Black spectacles and a moustache belong to the face of a small robot figure, and both have to survive handling. Take the flat ABS face as datum, with heights from the neck's seat and widths from the centreline. Two 1.5 mm holes through the 1.6 mm wall are free at (±2.8, 7.1). The nose is 3 mm wide, runs from height 9.4 to 13.4 and stands out 2.4 mm at most; above it a ridge 0.8 mm proud leads up to an equally proud brow, which begins at 17.7. Eyes 4.8 mm across at (±5.6, 12.9) stand out 2.3 mm and must stay visible. The ears are round, 8.8 mm across at the root and 7 at the tip, 6 mm further out, with their axis 8 mm behind the face at height 11.1; they start 10.3 mm from the centreline and are fitted from the sides afterwards. We need 10,000 a year, from a mould without side cores.

Frame, temples and moustache are one ABS moulding, so there is one thing to place and cement. Two short struts beside the nose join the moustache to the rims.

The frame is 25.4 mm wide and 1.3 thick, and stands 1.3 mm off the face, so the eyes sit within its lens openings. Two 1.3 mm pegs with wider pads behind the moustache locate it. They sit low, so two small rests at the frame's upper corners bear on the face and keep fingers from bending it inward.

The temples, 1.2 x 0.9 mm, run over the tapering ears with a gap of about 0.2 mm and curve 50 degrees down behind them. Once the ears are in, they catch a loose frame, but such thin hooks spring over the ears at a light pull: it is the cemented pegs that hold. They sit too low to hold the top against a finger that catches it from behind: about 3 N forward at the upper rim, 8 mm above the two struts of 1 x 1.3 mm, stresses these to some 43 MPa, where ABS yields. So cement the two rests to the face as well. The mould parts behind the frame, and two horns of the cavity reach back under the temples, whose undersides fall 0.15 mm toward the rear so that the horns draw straight out. That avoids side cores. If the frame's underside ran level in front of the temple, the fillet at the frame's outer corner would hang up to 0.08 mm below the temple's inner edge and catch the horn. So it rises 0.15 mm from the tip to that corner, which keeps the fillet 0.02 mm above the temple's underside.

CAD program (CadQuery, mm):

```python
"""Spectacles. Z is the height from the neck's seat; the face lies at Y = -8 and looks toward -Y, and the ears' axis is at Y = 0."""

import math

import cadquery as cq

LEAST_DRAFT = 0.6
NECK_H = 1.3
HEAD_TOP = 22
HEAD_DEPTH = 16
HEAD_WALL = 1.6
HEAD_H = HEAD_TOP - NECK_H
FACE_Y = -HEAD_DEPTH / 2
EAR_Z = 11.1
EAR_ROOT_D = 8.8
SPECS_BACK, SPECS_T = FACE_Y - 1.3, 1.3
SPECS_TOP = [(1.9, 16.7), (6, 17), (12.7, 16.6)]
SPECS_SIDE = [(12.7, 15.7), (11.4, 15.85), (10.7, 14.6), (9.5, 8.9), (2.8, 8.9), (2.8, 7.8), (1.8, 7.8), (1.7, 12.5), (1, 13.3), (0, 13.3)]  # rises from the tip, so that the corner's fillet clears the horn under the temple
BRIDGE_TOP, BRIDGE_W, BRIDGE_SUNK, SPECS_EDGE = 16.2, 3.2, 0.35, 0.3
LENS = [(2.7, 15.6), (3, 10), (8.3, 10), (9.2, 15.5)]
TEMPLE_W, TEMPLE_T, TEMPLE_HOOK, TEMPLE_GAP = 1.2, 0.9, 50, 0.05
MOUSTACHE = [(0, 6.5, 7.8, 1.1), (1.1, 5.7, 8.3, 1.7), (2.4, 5, 8.5, 2.1), (4, 4.4, 7.9, 2.2), (5.5, 4.2, 7.1, 2),
             (7.2, 4.5, 6.3, 1.6), (8.5, 5.2, 6.5, 1.3), (9.3, 6, 6.9, 1.1), (9.8, 6.8, 7.3, 0.9)]  # x, bottom, top, thickness
SPECS_PEG_X, SPECS_PEG_Z, SPECS_PEG_D, SPECS_PAD_D = 2.8, 7.1, 1.3, 2
SPECS_REST_X, SPECS_REST_Z, SPECS_REST_D = 8.6, 16.2, 1.2  # the frame's corners bear on the face
INSET_SLOPE = 30


def back(offset=0):
    """The plane of the frame's back, moved forward by the offset."""
    return cq.Workplane("XZ", origin=(0, SPECS_BACK - offset, 0))


def on_ear(radius, turn):
    """A point around the ear, turned backward from its top."""
    angle = math.radians(turn)
    return radius * math.sin(angle), EAR_Z + radius * math.cos(angle)


tip_x, tip_top = SPECS_TOP[-1]
tip_bottom = SPECS_SIDE[0][1]

# one side of the moustache
sections = [
    cq.Workplane("YZ", origin=(x, 0, 0))
    .bezier([(SPECS_BACK, bottom), (SPECS_BACK - thick * 4 / 3, bottom), (SPECS_BACK - thick * 4 / 3, top), (SPECS_BACK, top)])
    .close()
    .val()
    for x, bottom, top, thick in MOUSTACHE
]
curl = cq.Workplane(obj=cq.Solid.makeLoft(sections))

# runs over the ear and hooks behind it
ear_r = EAR_ROOT_D / 2 + TEMPLE_GAP
over_r = ear_r + TEMPLE_T
temple = (
    cq.Workplane("YZ", origin=(tip_x, 0, 0))
    .moveTo(SPECS_BACK, tip_bottom)
    .lineTo(SPECS_BACK, tip_top)
    .lineTo(*on_ear(over_r, 0))
    .threePointArc(on_ear(over_r, TEMPLE_HOOK / 2), on_ear(over_r, TEMPLE_HOOK))
    .lineTo(*on_ear(ear_r, TEMPLE_HOOK))
    .threePointArc(on_ear(ear_r, TEMPLE_HOOK / 2), on_ear(ear_r, 0))
    .close()
    .extrude(-TEMPLE_W)
)
temple = temple.intersect(
    cq.Workplane("ZX", origin=(tip_x - TEMPLE_W / 2, SPECS_BACK, EAR_Z))
    .rect(HEAD_H, TEMPLE_W)
    .extrude(HEAD_DEPTH, taper=LEAST_DRAFT)
)

brow_x, brow_rise = SPECS_TOP[0][0], SPECS_TOP[0][1] - BRIDGE_TOP
bridge_r = (brow_x**2 + brow_rise**2) / (2 * brow_rise)  # level at the middle
lens = back().polyline(LENS).close().extrude(SPECS_T).edges("|Y").fillet(0.6)
specs = (
    back()
    .moveTo(0, BRIDGE_TOP)
    .radiusArc(SPECS_TOP[0], -bridge_r)
    .threePointArc(SPECS_TOP[1], SPECS_TOP[2])
    .polyline(SPECS_SIDE, includeCurrent=True)
    .close()
    .extrude(SPECS_T)
    .edges("|Y")
    .filter(lambda e: 9 < e.Center().x < tip_x - 1)
    .fillet(0.8)
    .cut(lens)
    .faces("<Y")
    .edges()
    .filter(lambda e: e.Center().x > 0.01)
    .fillet(SPECS_EDGE)
)
specs = specs.cut(
    back(SPECS_T - BRIDGE_SUNK)
    .center(0, BRIDGE_TOP)
    .rect(BRIDGE_W, HEAD_H)
    .extrude(SPECS_T, taper=-INSET_SLOPE)
)

pad = back().center(SPECS_PEG_X, SPECS_PEG_Z).circle(SPECS_PAD_D / 2).extrude(SPECS_BACK - FACE_Y)
rest = back().center(SPECS_REST_X, SPECS_REST_Z).circle(SPECS_REST_D / 2).extrude(SPECS_BACK - FACE_Y)
peg = back().center(SPECS_PEG_X, SPECS_PEG_Z).circle(SPECS_PEG_D / 2).extrude(SPECS_BACK - FACE_Y - HEAD_WALL)

specs = specs.union(curl).union(temple).union(pad).union(rest).union(peg)

result = specs.mirror("YZ", union=True)
```
